Inside a pool cleaner, dirty water leaves a pulsing rubber tube through this pipe. Lengths start at the floor of the rubber tube's socket.

The socket is 17 mm deep and 29.6 mm across, with a groove 31 mm across from 2.2 to 4 mm. The tube's own bore is 26 mm. The socket is 35 mm across outside, and a plastic ring, 34.8 mm inside, is slid over it last and sits from 8.5 to 12.5 mm. From 87 to 96 mm, four guide tabs leave a 30.6 mm circle, and the pipe should end at about 100 mm, past them. An outer pipe surrounds it, 34.4 mm inside at its narrowest. The space between the pipes must stay open, since suction works on the rubber through it.

The suction pulses several times a second and tugs the pipe toward the hose with up to 7 N. Leaves and grit pass through. Owners pull it out together with the rubber and push the same pipe into a new one. Chlorinated water. 60,000 a year.

An extruded tube would be cheap by the metre, but the socket's groove asks for a bead, and that would mean a second operation on cut lengths. Moulding gives bead, bore and finished ends in one shot. PP is light, stands chlorine and lets the rubber slip on and off.

The outside is 30 mm, so the rubber, 0.4 mm smaller, grips it, and the guide tabs leave 0.3 mm of play. The bead is 31.4 mm across and sits in the groove. Seven newtons on its 67 mm² shoulder is only 0.1 N/mm². Soft rubber could still stretch and let the bead slip out, so the hold rests on the ring: it leaves 1.7 mm over the bead for a rubber wall of 2.7 mm. The ring must go back on with each new rubber.

The bore is 26 mm at mid-length, matching the rubber, and opens by 0.55° toward each end so that two cores can draw. The wall runs from 2 mm in the middle to 1.5 mm at the ends. Round the pipe a gap of 2.2 mm stays open at the narrowest place.

The part in build123d (millimetres):

```python
"""Inner pipe. The floor of the rubber's socket is at z = 111, and +z points toward the hose."""

import math
from build123d import *

DRAFT = 0.7
DIA_BORE = 13
INNER_R, INNER_S, INNER_L, INNER_BEAD = 15, 111, 100, 0.7


def lean(depth, degrees=DRAFT):
    return depth * math.tan(math.radians(degrees))


def turned(points, rounds=(), axis=Axis.Z):
    """A solid of revolution through (radius, height) points; rounds are (point's index, radius)."""
    with BuildPart(mode=Mode.PRIVATE) as p:
        with BuildSketch(Plane.XZ) as section:
            with BuildLine():
                Polyline(*points, close=True)
            make_face()
            for k, radius in rounds:
                fillet(section.vertices().sort_by_distance(points[k])[0], radius)
        revolve(axis=axis)
    return p.part


top, flare = INNER_S + INNER_L, lean(INNER_L / 2, 0.55)
with BuildPart() as p:
    add(turned([(DIA_BORE + flare, INNER_S), (INNER_R - 0.3, INNER_S), (INNER_R + INNER_BEAD, INNER_S + 2.2), (INNER_R + INNER_BEAD, INNER_S + 4), (INNER_R, INNER_S + 4.3),
                (INNER_R, top - 1), (INNER_R - 0.5, top), (DIA_BORE + flare, top), (DIA_BORE, INNER_S + INNER_L / 2)]))

result = p.part
```
